A foam service flap under the belly of a display animal is held up by two pot magnets, 20 mm in diameter and pulling 30 N each, and every magnet needs something overhead to cling to. The nearest support is the bottom of a 6.35 mm steel rod hoop that crosses the middle plane; the magnet's centre lies 77 mm to one side of the rod, and its face is level with the top of the rod. It's a damp place, the flap is pulled off by hand, and 60 of these are needed a year.

The magnet decides the material: it must be magnetic steel, and S235 also welds to the hoop. A flat strip resting on top of the rod puts its underside at the right height without a bend.

The strip is 26 mm wide and reaches 13 mm past the magnet's centre, so the 20 mm face is covered with 3 mm to spare at the sides and the tip. At the other end it runs 8 mm past the rod's centre, which leaves room for a weld on both sides. That makes it 98 mm long.

Plate of 4.76 mm is stiff enough that the flap doesn't sag or spring: 30 N at 77 mm bends it by about 0.1 mm at 24 MPa. It is laser-cut with 5 mm corners, because hands reach in here, and has no holes. Only a thin coat of paint lies between it and the magnet.

The part in CadQuery (millimetres):

```python
"""Flap tab. The origin is the magnet's centre, on the strip's underside; the hoop's rod crosses below at x = -77."""

import cadquery as cq

THIN = 4.76
FLAP_TAB = (98, 26)

long, half = FLAP_TAB[0], FLAP_TAB[1] / 2

result = (
    cq.Workplane("XY")
    .center(half - long / 2, 0)
    .rect(long, 2 * half)
    .extrude(THIN)
    .edges("|Z")
    .fillet(5)
)
```
